The wall tips of a scroll vacuum pump must clear the opposite floor by 0.2 mm. Tolerances of several parts add up in that gap, so this ring on the crankshaft has to correct it, pump by pump.

- It lies between the flat rear face of a balance weight, 38 mm across at its hub, and the inner ring of the front main bearing. The nominal distance is 5.3 mm.
- The shaft there is 24.99 mm across. The ring must slide off by hand when the shaft is out.
- The bearing's inner ring is 36.8 mm across at its face; the shield round it is set back by 0.3 mm and must not be touched.
- A fixed housing lip with a 54 mm bore begins 1.3 mm behind the weight.
- It turns at 3,000 rpm and carries 1,200 N of thrust, besides the locknut's clamping force.
- One for each pump, 3,000 a year.

One ring has to set a gap of 0.2 mm, so its thickness must be easy to change and its faces must be parallel. I turn it from C45 tube and grind both faces. A grinder can then bring it to the hundredth of a millimetre once the gap has been gauged.

The blank is 5.8 mm thick, 0.5 mm more than the nominal distance. Whatever is ground off moves shaft and scroll aft by the same amount and opens the tip gap. A blank of 5.3 mm could therefore mend only a gap that is too tight: one that is too wide needs a thicker ring, and grinding cannot give it. The extra 0.5 mm makes up for a gap that would come out as much as 0.5 mm too wide. At its full thickness the blank would push the wall tips 0.3 mm into the opposite floor, so the gap is gauged with the fixed scroll off. Then the shaft is drawn, and the ring is ground down to what that pump needs, about 5.3 mm. Grinding also brings the balance weight nearer to the housing lip, but at 5.3 mm it still stands 1.3 mm off, far more than any further correction needs.

The 25.1 mm bore leaves 0.11 mm on the shaft, so the ring comes off by hand. Outside it is 32 mm, so it ends 2.4 mm inside the edge of the bearing's inner ring, clear of the shield, and stays 11 mm from the lip.

The thrust bears on π/4 x (32² - 25.1²) = 310 mm², or 3.9 MPa, which is little for this steel.

CAD program (CadQuery, mm):

```python
"""Shim. Ground to suit each pump: the tip gap is gauged from the joint face, and the ring slides off the drawn shaft."""

import cadquery as cq

MAIN = (25, 62, 17)
MAIN_Y = 69
WEIGHT_Y = 51
WEIGHT_T = (12.7, 11.4)
SPACER_D = 32
SHIM_Y = WEIGHT_Y + WEIGHT_T[0]
GRIND = 0.5  # the blank's extra thickness, since grinding can only open the tip gap

outside = SPACER_D
bore = MAIN[0] + 0.1
length = MAIN_Y - SHIM_Y + GRIND

result = cq.Workplane("XY").circle(outside / 2).circle(bore / 2).extrude(length)
```
